The spring mechanism of a pole-mounted switch runs between two plates 136 mm apart, and this is the front one, 1,000 a year, in dry gas under a cover whose inside leaves x from −210 to 204 and z from −112 to 182 mm. From the blade spindle's axis, it holds bushes 23 mm outside at (0, 0) and (71, 100) and 18 mm outside at (−84, −62) and (124, −10); it sits on pillars with 14 mm spigots at (−8, −87), (169, −32) and (59, 158), and carries 25 mm stop pins at (29.5, 30.5) and (10, 153.3) and a damper's post at (63, −63), all three with 12 mm spigots. The latch loads the bush at (−84, −62) with an estimated 2.4 kN, the lever rests on a stop with up to 95 N·m / 0.075 m = 1.3 kN, and the damper can push its post with 3 kN, 20.5 mm off the plate.

Four shafts have to stay parallel between two plates, so position matters more than strength. The plate is laser-cut from 8 mm S355, and the holes for bushes and pillar spigots are then bored. The spigots, not the bolts, bring each bush into line with its partner in the back plate.

The outline is drawn taut round the trip bush, the three pillars and the upper stop. That encloses every other hole, puts a straight band of steel between the supports and leaves out the corners, which would carry nothing. The radius is 16 mm at the pillars, 22 mm at the trip bush and 26 mm round the upper stop. The top edge then comes to 179 mm, inside the cover's 182.

At the trip bush, 2,400 / (18 × 8) = 17 MPa is light for this steel. Stops and damper post sit in 12 mm holes through the full thickness and are welded, since they take blows. Zinc plating follows the welding.

CAD program (CadQuery, mm):

```python
"""Front plate, seen from the front. The blade spindle's axis is at (3, 0), so each x here is 3 mm more than when measured from that axis."""

import math
import cadquery as cq


def polar(centre, radius, angle):
    return (centre[0] + radius * math.cos(math.radians(angle)), centre[1] + radius * math.sin(math.radians(angle)))


def bearing(a, b):
    return math.degrees(math.atan2(b[1] - a[1], b[0] - a[0]))


FEET = 160
AXIS_Z = FEET + 250
LEVER_AT, BLADE_AT, TRIP_AT = (74, FEET + 350), (3, AXIS_Z), (-81, FEET + 188)
PLATE_T = 8
BIG_BUSH, SMALL_BUSH = (20, 23, 11.5, 30), (16, 18, 12, 24)  # bore, outside, length, flange
PILLARS = [(-5, FEET + 163), (172, FEET + 218), (62, FEET + 408)]
PILLAR_SPIGOT = 14
ARM_W = 36
ARM_ANGLE = 217
LEVER_SWING = 56
STOP_D = 25
STOP_SPIGOT = 12
DAMPER_AT = (127, FEET + 240)
CHECK_AT = (66, FEET + 187)


def stop_place(along, angle, aside):
    """A stop pin beside an edge that runs out from the lever shaft."""
    return polar(polar(LEVER_AT, along, angle), aside + math.copysign(STOP_D / 2, aside), angle + 90)


LEVER_STOPS = [stop_place(75, ARM_ANGLE, ARM_W / 2), stop_place(75, ARM_ANGLE - LEVER_SWING, -ARM_W / 2)]


def lobed(*lobes):
    """The outline drawn taut round circles (centre, radius), given anticlockwise; a negative radius is a hollow."""
    touch = []
    for (a, ra), (b, rb) in zip(lobes, lobes[1:] + lobes[:1]):
        touch.append(bearing(a, b) - math.degrees(math.acos((ra - rb) / math.dist(a, b))))
    outline = cq.Workplane("XY").moveTo(*polar(*lobes[0], touch[-1]))
    for k, (centre, r) in enumerate(lobes):
        wrap = (touch[k] - touch[k - 1]) % math.copysign(360, r)
        outline = outline.threePointArc(polar(centre, r, touch[k - 1] + wrap / 2), polar(centre, r, touch[k]))
        outline = outline.lineTo(*polar(*lobes[(k + 1) % len(lobes)], touch[k]))
    return outline.close()


def from_axis(points):
    return [(x, z - AXIS_Z) for x, z in points]


plate = lobed(*zip(from_axis([TRIP_AT, *PILLARS, LEVER_STOPS[1]]), (22, 16, 16, 16, 26))).extrude(PLATE_T)
for points, d in (([LEVER_AT, BLADE_AT], BIG_BUSH[1]), ([TRIP_AT, DAMPER_AT], SMALL_BUSH[1]), (PILLARS, PILLAR_SPIGOT), ([*LEVER_STOPS, CHECK_AT], STOP_SPIGOT)):
    plate = plate.cut(cq.Workplane("XY").pushPoints(from_axis(points)).circle(d / 2).extrude(PLATE_T))

result = plate
```
